Design the piece that joins a column's thin ABS shells to a flat metal stay near their top, at four corners of an indoor robot. Take the middle of the column as datum, with x across and y away from the seam: the shell's inner wall is an ellipse with half-axes of 228 in x and 243 in y, centred at y = -8, and an M4 × 20 screw into a nut in the stay stands upright at x = 202, y = 53. The rear one, a short sleeve, hangs from its stay fixings, under 10 N in all, while the front one stands on the chassis and is only steadied; knocks from passers-by come on top. The stay lies under the piece at the two rear corners and above it at the front ones, and 80 are needed a year.

The shell can't take a screw from outside without showing it, so the block is bonded to the inner wall and screwed to the stay. Printed ABS bonds to the ABS shell with the same adhesive as the other shell parts, and the curved side costs no tooling.

The outer side follows the wall with 0.1 mm left for glue. It touches over about 32 mm of length and 12 mm of height, nearly 4 cm², which is ample for a load under 10 N. The 12 mm thickness leaves 8 mm of the M4 × 20 screw for the stay and its nut.

Both flat faces are alike and the 4.5 hole runs straight through. Turned over or turned round, the same block therefore fits all four corners.

The part in build123d (millimetres):

```python
"""Column block. Bonded inside the column, four times, and screwed to the stay; drawn about the column's middle."""

import math
from functools import cache
from itertools import accumulate
from build123d import *

WALL = 4  # formed shells
BOND = 0.1  # the least glue line; the methacrylate fills up to 2
SEAM_Y = 23  # middle of the column, where its two shells meet
SEAM_LEAN = 8  # each shell's oval is centred this far past the seam, for draft
COLUMN_HALF, COLUMN_DEEP = 232, 239
COLUMN_BACK = SEAM_Y - COLUMN_DEEP
REAR_TOP = 1000
REAR_ROWS = ((0, 356, -293), (65, 377, -316), (130, 382, -323), (195, 372, -316), (255, 352, -295), (305, 315, -269), (340, 279, -249), (372, 235, -234), (430, COLUMN_HALF, -217))
STAY_BLOCK, BLOCK_T = (202, 53), 12  # screw of a column block, from the column's middle
CLEAR = {3: 3.4, 4: 4.5, 5: 5.5, 6: 6.6, 8: 9}


def outline(points, radii=0):
    """A face through points, with its corners rounded: one radius, or one for each corner."""
    face = Face(Wire.make_polygon([(*p, 0) for p in points]))
    for point, radius in zip(points, radii if isinstance(radii, (list, tuple)) else [radii] * len(points)):
        if radius:
            face = face.fillet_2d(radius, [face.vertices().sort_by_distance((*point, 0))[0]])
    return face if face.normal_at().Z > 0 else -face


def steered(rows, t):
    """The row at t, from 0 to len(rows) - 1, on the smooth curve that the rows steer."""
    rows = [[2 * a - b for a, b in zip(*rows[:2])], *rows, [2 * a - b for a, b in zip(rows[-1], rows[-2])]]
    k = min(max(int(t), 0), len(rows) - 4)
    f = t - k
    weights = ((1 - f) ** 3, 3 * f**3 - 6 * f**2 + 4, -3 * f**3 + 3 * f**2 + 3 * f + 1, f**3)
    return [sum(w * r[c] for w, r in zip(weights, rows[k:])) / 6 for c in range(len(rows[0]))]


def on_oval(row, angle, full=2):
    z, slope, half, back, front = row
    c, s = math.cos(angle), math.sin(angle)
    size = (abs(c) ** full + abs(s) ** full) ** (-1 / full)
    y = (back + front) / 2 + (front - back) / 2 * s * size
    return Vector(half * c * size, y, z - slope * y)


def loop(points):
    return Wire([Edge.make_spline(points, periodic=True, parameters=list(range(len(points) + 1)))])


@cache
def skin(rows, wall=0, seam=90, step=15, full=2):
    """A smooth solid through ovals that the rows steer, or the room inside a wall of even thickness."""
    ts = [(len(rows) - 1) * k / 400 for k in range(401)]
    fine = [steered(rows, t) for t in ts]
    run = [0, *accumulate(math.hypot(b[0] - a[0], max(abs(v - u) for u, v in zip(a[2:], b[2:]))) for a, b in zip(fine, fine[1:]))]
    count, sections = round(run[-1] / step), []
    for k in range(count + 1):
        s = run[-1] * k / count
        i = min(sum(r <= s for r in run), 400)
        t = ts[i - 1] + (ts[i] - ts[i - 1]) * (s - run[i - 1]) / (run[i] - run[i - 1])
        row, after = steered(rows, t), steered(rows, t + 0.001)
        points = []
        for angle in (math.radians(seam + 15 * j) for j in range(24)):
            p = on_oval(row, angle, full)
            outward = (on_oval(row, angle + 0.0001, full) - p).cross(on_oval(after, angle, full) - p).normalized()
            points.append(p - outward * wall)
        if k in (0, count):  # the ends stay flat
            z = sum(p.Z + row[1] * p.Y for p in points) / len(points)
            points = [Vector(p.X, p.Y, z - row[1] * p.Y) for p in points]
        sections.append(loop(points))
    return Solid.make_loft(sections)


def column_rows(rows, reach, top):
    """Body rows, carried on up the straight column."""
    mid = SEAM_Y - math.copysign(SEAM_LEAN, reach)
    rows = (*rows, *((z, COLUMN_HALF, reach) for z in (500, 600, top)))
    return tuple((z, 0, half, *sorted((y, 2 * mid - y))) for z, half, y in rows)


@cache
def rear_body(wall=0):
    return skin(column_rows(REAR_ROWS, COLUMN_BACK, REAR_TOP + 70), wall, 90)


x, y = STAY_BLOCK
with BuildPart() as block:
    extrude(outline([(x - 11, y - 20), (x + 21, y - 20), (x + 21, y + 20), (x - 11, y + 20)], [6, 3, 0, 6]), BLOCK_T)
    add(rear_body(WALL + BOND).moved(Rot(0, 0, 180) * Pos(0, -SEAM_Y, -800)), mode=Mode.INTERSECT)
    with Locations((x, y)):
        Hole(CLEAR[4] / 2)

result = block.part
```
